Each end of a catamaran's two crossbars is screwed down through a plastic deck, and the screws need something firm to bite into underneath. Four such pieces are needed a year.

- Datum: the underside of the deck, which is 6 mm ABS.
- Two M5 screws, 16 apart, reach 6 below the datum.
- Each may pull up with 300 N when the boat is lifted by one hull.
- The space below is a closed air room. No air or water may pass along the screws.
- Once the deck is glued on, nobody can reach this piece again.
- Free room: 76 across the hull and 26 deep.

Because the piece is out of reach for good, it must hold its own threads and its own place. It is a block of 6061-T6, 50 × 20 × 15, sawn from flat bar and glued under the deck. The screws pull it against the plastic, so the glue need only locate it and seal.

Two screws at 300 N press on 50 × 20 mm, or about 0.6 MPa, which ABS carries easily.

The M5 threads are blind, so no path leads into the hull. They are tapped 9 deep, which leaves 3 beyond the screw's tip. The drill goes 12 deep plus its point, and 1.7 mm of metal remains below. That is what sets the 15 thickness.

The part in build123d (millimetres):

```python
"""Bar backing."""

from math import radians, tan
from build123d import *

DOWN = (Align.CENTER, Align.CENTER, Align.MAX)
CUT = Mode.SUBTRACT
SIDES = (1, -1)  # the two signs of a pattern
TAP_PITCH = {2.5: 0.45, 3: 0.5, 4: 0.7, 5: 0.8, 6: 1.0}
BAR_BOLTS = (-12, 4)  # the two screws, counted outboard from the hull's middle
BACKING_T, BACKING_L, BACKING_W, BACKING_TAP, BACKING_DRILL = 15, 50, 20, 9, 12  # blind threads keep the hull tight


def around(centre, pitch_x, pitch_y):
    """The two or four holes of a pattern."""
    return sorted({(centre[0] + i * pitch_x / 2, centre[1] + j * pitch_y / 2) for i in SIDES for j in SIDES})


def half_section(*points):
    """A profile of (radius, z) corners, to revolve about z."""
    with BuildSketch(Plane.XZ) as profile:
        Polygon(*points, align=None)
    return profile.sketch


def blind_thread(size, tap, drill):
    """A tapped hole down from z = 0, with the rest of its core hole and the drill's point."""
    core = (size - TAP_PITCH[size]) / 2
    with BuildPart() as hole:
        revolve(half_section((0, 0), (size / 2, 0), (size / 2, -tap), (core, -tap), (core, -drill), (0, -drill - core / tan(radians(59)))))
    return hole.part


BACKING_HOLES = around((0, 0), BAR_BOLTS[1] - BAR_BOLTS[0], 0)
holes = BACKING_HOLES
size = 5

with BuildPart() as block:
    Box(BACKING_L, BACKING_W, BACKING_T, align=DOWN)
    with Locations(*holes):
        add(blind_thread(size, BACKING_TAP, BACKING_DRILL), mode=CUT)

result = block.part
```
